- Carries a robot hand's thumb and swings it through 90°. Datum: servo collar on the swing axis; x thumbward, y to the fingers, z out of the palm. The axis leans 20° from y toward x.
- Palm slots, 5.9 wide, centred 2.95, 20.4 and 31.3 mm wristward along the axis; floors at z −5.4 or lower.
- First slot: servo horn, hub 6.8, single arm 1.5 thick, tip radius 1.8 centred at 14 mm. Other two: a 4 mm steel pin.
- Thumb hinge at (45.8, −19.5, 0), axis along y: fork slot 5.3, M3 screw; stops 2 and 6 mm behind the hinge; spring leg 0.65 × 8.5 on the wrist side.
- The thumb's 0.7 mm line must cross to the palm at the second slot with little length change.
- Loads: 0.18 N m swing, 30 N line, 100 g at 91.5 mm.
- Clear of a cable below z −9.8. Lying flat, it fits the palm's cut-out, from the palm's edge at y −0.1 to the wrist bar at y −45.7.
- 20 a year, indoors.

Three slots call for three arms, each 5.2 mm wide and rounded to a radius of 5 mm about the axis, which clears the slot floors by at least 0.4 mm.

The first arm takes the torque. The horn's hub enters a 7 mm bore, and its arm drops into a pocket with 0.2 mm of play. At 14 mm out, 0.18 N m is 13 N on the pocket's side. The other arms run on the steel pin in 4.1 mm bearings, so the line's sideways pull stays off the servo.

For the line I cut a 1.4 mm slit in the middle arm, where it turns round the pin. Its lever is 2.35 mm, so a 90-degree swing changes its length by only 3.7 mm. At that lever a pull of 30 N also turns the thumb up out of the flat with 0.07 N m, which the servo must hold. The 100 g add 0.09 N m at worst. That makes 0.16 N m, close to the 0.18 at which the servo stalls, so such a grip may be held only briefly.

The body is 15 mm thick. Its back lies at z −9, above the cable. A tongue 4.8 mm wide carries the thumb, with a stop block behind it.

PLA is stiff enough. Printed flat, the arms bend along their layers. Bearings and horn bore are drilled in line, because the three must share one axis.

CAD program (CadQuery, mm):

```python
"""Thumb plate."""

import math
import cadquery as cq

THICK = 17  # palm and digits alike
AXIS_Z = 11  # every hinge lies so far above the palm's back
FACE = THICK - AXIS_Z  # palm-side flat above the hinge
SET_BACK = FACE  # end face behind the next hinge: the next flat lands on it at full bend
HEEL = 2
TONGUE_W, TONGUE_R = 4.8, 3.7
TONGUE_BACK, NOSE_ANGLE = 5.5, 45  # the tongue is deeper behind its eye, against side knocks
LEAD_IN = 0.3
EYE_D = 3.1  # the tongue runs free on the screw
MOUTH_D = 3.4  # countersinks of the hinge holes
SPRING_OD = 8.4
SPRING_LEG = 8.5
PRELOAD, KNUCKLE_PRELOAD = 45, 54
LEG_SEAT, LEG_SEAT_L = 1.4, SPRING_LEG + 0.3
LINE_D = 0.7
FLEXOR_D, FLEXOR_Z = 1.6, 4  # square channel under the flat
BELL_R, BELL_Y = 2.5, 7.9  # its roof ends in rounds, so far from the hinge; at full bend the line wraps each by 45 degrees
FLEXOR_FLOOR, FLEXOR_ROOF = FLEXOR_Z - FLEXOR_D / 2, FLEXOR_Z + FLEXOR_D / 2
SWING_LEAN = 20
ARM_V = (-2.95, -20.4, -31.3)  # middles of the three arms
ARM_W = 5.2
ARM_R = 5
ARM_EDGE_R = 0.5
PIN_D = 4
BEARING_D = 4.1
SLIT_V, SLIT_W = ARM_V[1], 1.4  # in the middle arm the thumb's line turns round the pin
WRAP_R = (PIN_D + LINE_D) / 2
HORN_HUB_D = 6.8
HORN_TIP_D = 3.6
HORN_REACH = 14
HORN_BORE_D, HORN_PLAY, HORN_FLOOR, HORN_LEAD_IN = 7, 0.2, 0.9, 0.5  # the first arm: drilled for the hub, and a printed pocket that keys the horn's arm
TUNNEL_BEND_R = 5
PLATE_U, PLATE_END, PLATE_TOP, PLATE_FOOT, PLATE_R = 18.5, 39.8, -4.5, -43.1, 4.5
PLATE_T = 15  # lying flat, it clears the servo's lead behind it
PLATE_BACK = FACE - PLATE_T
THUMB_LUG = cq.Location((PLATE_END + SET_BACK, -19.5, 0), (0, 0, 1), -90)
ARMS = cq.Location((0, 0, 0), (0, 0, 1), -SWING_LEAN)
JUNCTION_U = PLATE_U + 3  # where the thumb's line turns into the arm


def at(frame, x=0, y=0, z=0):
    return cq.Vector(*(frame * cq.Location((x, y, z))).toTuple()[0])


def lug(back):
    """A tongue about its hinge, with the block behind it that stops the next segment when straight."""
    root = -SET_BACK - 1
    nose = math.radians(NOSE_ANGLE)
    # round the hinge in front, and from there on a tangent to the deeper back
    heel_y = (TONGUE_R - TONGUE_BACK * math.sin(nose)) / math.cos(nose)
    body = (
        cq.Workplane("YZ", origin=(-TONGUE_W / 2, 0, 0))
        .moveTo(root, TONGUE_R)
        .lineTo(root, back)
        .lineTo(-HEEL, back)
        .lineTo(-HEEL, -TONGUE_BACK)
        .lineTo(heel_y, -TONGUE_BACK)
        .lineTo(TONGUE_R * math.cos(nose), -TONGUE_R * math.sin(nose))
        .threePointArc((TONGUE_R, 0), (0, TONGUE_R))
        .close()
        .extrude(TONGUE_W)
        .edges(cq.selectors.NearestToPointSelector((0, heel_y, -TONGUE_BACK)))
        .fillet(HEEL)
    )
    body = (
        body.edges()
        .filter(lambda e: abs(e.Center().x) > 1 and e.Center().y > root + 0.1 and e.Center().z > -TONGUE_BACK - 0.1)
        .chamfer(LEAD_IN)
    )
    for side in ("<X", ">X"):
        body = body.faces(side).workplane(origin=(0, 0, 0)).cskHole(EYE_D, MOUTH_D, 90)
    return body


def flexor_channel(floor, roof_from, roof_to):
    """The room of the line's channel: from the floor's points up to the flat, less a roof with round ends."""
    top = FLEXOR_ROOF + BELL_R
    roof = (
        cq.Workplane("YZ")
        .center((roof_from + roof_to) / 2, top)
        .slot2D(roof_to - roof_from + 2 * BELL_R, 2 * BELL_R)
        .extrude(FLEXOR_D, both=True)
    )
    return (
        cq.Workplane("YZ")
        .polyline([*floor, (floor[-1][0], top), (floor[0][0], top)])
        .close()
        .extrude(FLEXOR_D / 2, both=True)
        .cut(roof)
    )


def root_mouth():
    """The same round roof where the line leaves the palm or the thumb plate; it runs out inside their tunnel."""
    inner = -BELL_Y - LEAD_IN
    return flexor_channel([(inner, FLEXOR_FLOOR + 0.1), (1 - SET_BACK, FLEXOR_Z)], inner - BELL_R, -BELL_Y)


def leg_seat(preload):
    """The room of a spring's inner leg, in the end face beside the tongue. The leg's tip presses on its floor; the mouth is flared as a lead-in."""
    floor, outside, throat = -SPRING_OD / 2, 1 - SET_BACK, -SET_BACK - 0.8
    return (
        cq.Workplane("YZ", origin=(TONGUE_W / 2, 0, 0))
        .polyline([(outside, floor - LEG_SEAT), (outside, floor + 2 * LEG_SEAT), (throat, floor + LEG_SEAT),
                   (-LEG_SEAT_L, floor + LEG_SEAT), (-LEG_SEAT_L, floor), (throat, floor)])
        .close()
        .extrude(LEG_SEAT)
        .rotate((0, 0, 0), (1, 0, 0), PRELOAD - preload)
    )


def plate_tunnel():
    """From the thumb's lug, down to the middle arm, and along it to the top of the pin."""
    over_eye = at(THUMB_LUG, 0, 0, TONGUE_R + FLEXOR_D / 2 + 0.2)
    points = [over_eye, at(THUMB_LUG, 0, -BELL_Y - 1, FLEXOR_Z), *[at(ARMS, u, SLIT_V, WRAP_R) for u in (JUNCTION_U, ARM_R - 1)]]
    path = cq.Wire.makePolygon(points).fillet(TUNNEL_BEND_R)
    start = cq.Plane(origin=over_eye, normal=points[1] - over_eye)
    return cq.Workplane(start).circle(FLEXOR_D / 2).sweep(path, transition="transformed")


def inner_edge(y):
    return (PLATE_U + y * math.sin(math.radians(SWING_LEAN))) / math.cos(math.radians(SWING_LEAN)), y


# each arm is made about the swing axis, here along y
arm = (
    cq.Workplane("XZ", origin=(0, ARM_W / 2, 0))
    .moveTo(0, ARM_R)
    .lineTo(PLATE_U + PLATE_R, ARM_R)
    .lineTo(PLATE_U + PLATE_R, -ARM_R)
    .lineTo(0, -ARM_R)
    .threePointArc((-ARM_R, 0), (0, ARM_R))
    .close()
    .extrude(ARM_W)
    .faces("<Y or >Y")
    .edges("not >X")
    .fillet(ARM_EDGE_R)
)

# bearings on the swing pin
bearing_arm = arm.faces("<Y").workplane(origin=(0, 0, 0)).cskHole(BEARING_D, BEARING_D + 2 * LEAD_IN, 90)

# slit for the thumb's line, over the pin and open to the arm's end and back
out, land, roof = ARM_R + 1, WRAP_R - FLEXOR_D / 2 + 0.1, WRAP_R + FLEXOR_D / 2 - 0.1
slit = (
    cq.Workplane("XZ")
    .polyline([(-out, roof), (-out, -out), (-1, -out), (-1, land), (ARM_R, land), (ARM_R, roof)])
    .close()
    .extrude(SLIT_W / 2, both=True)
)
slit_arm = bearing_arm.cut(slit)

# the horn, already screwed to the servo, slides into the first arm
horn_root, horn_end = HORN_HUB_D / 2 - 0.7 + HORN_PLAY, HORN_TIP_D / 2 + HORN_PLAY
horn_pocket = (
    cq.Workplane("XZ", origin=(0, ARM_W / 2, 0))
    .moveTo(0, -horn_root)
    .lineTo(HORN_REACH, -horn_end)
    .threePointArc((HORN_REACH + horn_end, 0), (HORN_REACH, horn_end))
    .lineTo(0, horn_root)
    .close()
    .extrude(ARM_W - HORN_FLOOR)
)
horn_arm = arm.faces(">Y").workplane(origin=(0, 0, 0)).hole(HORN_BORE_D).cut(horn_pocket)
mouth = horn_arm.faces(">Y").val().innerWires()[0]
horn_arm = horn_arm.newObject(mouth.Edges()).chamfer(HORN_LEAD_IN)

plate = (
    cq.Workplane("XY", origin=(0, 0, PLATE_BACK))
    .polyline([inner_edge(PLATE_FOOT), (PLATE_END, PLATE_FOOT), (PLATE_END, PLATE_TOP), inner_edge(PLATE_TOP)])
    .close()
    .extrude(PLATE_T)
    .edges("|Z")
    .edges("not >X")
    .fillet(PLATE_R)
    .union(lug(PLATE_BACK).val().moved(THUMB_LUG))
    .cut(root_mouth().val().moved(THUMB_LUG))
    .cut(leg_seat(KNUCKLE_PRELOAD).val().moved(THUMB_LUG))
)
for v, body in zip(ARM_V, (horn_arm, slit_arm, bearing_arm)):
    plate = plate.union(body.translate((0, v, 0)).val().moved(ARMS))
plate = plate.cut(plate_tunnel())

result = plate
```
